- Visible plate round the keyhole of a box covered in imitation leather; it hides the rough opening and guides the key in.
- Datum: key axis on the box's front face.
- Opening to hide: 6 wide, from 3.5 above to 7 below the axis.
- Key: barrel 4.2 across; bit 2.4 thick, reaching 5.5 below. Its grip stays 5 off the face.
- Two holes, 2.5 across in the wood, lie 12 either side and 1.3 below the axis. They can locate the plate.
- Behind the face are 0.6 of covering and 2.1 of wood, then a gap; a lock's cover starts at 3.5.
- Touched and scraped by keys daily. No load beyond that.
- 5,000 a year.

Keys scrape this plate, and it is the metal that people see first, so it is plated zinc. Die casting forms the plate, its keyhole and its locating prongs in one shot, with no screws on show.

The plate is 40 x 15 mm and 1.5 mm thick. It overlaps the opening by 1.8 mm below and more elsewhere, and leaves ample room under the key's grip. The keyhole is 5 mm round with a 3.2 mm slot reaching 6 mm down: 0.4 mm of air round barrel and bit, so the key finds its way without scratching the plating. A 0.3 mm chamfer takes the sharp edge off the front.

Glue holds it. Two 2 mm prongs on the back keep it centred and level while that sets. They are 2.8 mm long, enough to pass through covering and wood, and stop 0.7 mm short of the lock.

The model, in FreeCAD:

```python
"""Keyhole plate."""

import math

import FreeCAD as App
import Part
from FreeCAD import Vector

KEYHOLE = 5
KEY_SLOT = (3.2, 6)
ESCUTCHEON, ESCUTCHEON_Z = (40, 15, 1.5), -1.3
PRONG = (2, 2.8)
PRONG_X = 12


def keyhole(depth, eye=KEYHOLE):
    x = KEY_SLOT[0] / 2
    neck = -math.sqrt((eye / 2) ** 2 - x**2)  # where the slot meets the eye
    slot = Part.makePolygon([
        Vector(-x, neck, 0),
        Vector(-x, -KEY_SLOT[1], 0),
        Vector(x, -KEY_SLOT[1], 0),
        Vector(x, neck, 0),
    ])
    arc = Part.Arc(Vector(x, neck, 0), Vector(0, eye / 2, 0), Vector(-x, neck, 0))
    outline = Part.Wire(slot.Edges + [arc.toShape()])
    solid = Part.Face(outline).extrude(Vector(0, 0, depth))
    corners = [
        e for e in solid.Edges
        if e.BoundBox.ZLength > depth / 2 and e.BoundBox.YMax < -KEY_SLOT[1] + 0.01
    ]
    return solid.makeFillet(0.5, corners)


length, width, thickness = ESCUTCHEON
plate = Part.makeBox(
    length, width, thickness, Vector(-length / 2, ESCUTCHEON_Z - width / 2, 0)
)
plate = plate.makeFillet(
    0.6, [e for e in plate.Edges if e.BoundBox.ZLength > thickness / 2]
)
plate = plate.makeChamfer(
    0.3, [e for e in plate.Edges if e.BoundBox.ZMin > thickness - 0.01]
)
plate = plate.cut(keyhole(thickness))

prongs = [
    Part.makeCylinder(PRONG[0] / 2, PRONG[1], Vector(x, ESCUTCHEON_Z, -PRONG[1]))
    for x in (-PRONG_X, PRONG_X)
]

result = plate.multiFuse(prongs).removeSplitter()
Part.show(result)
```
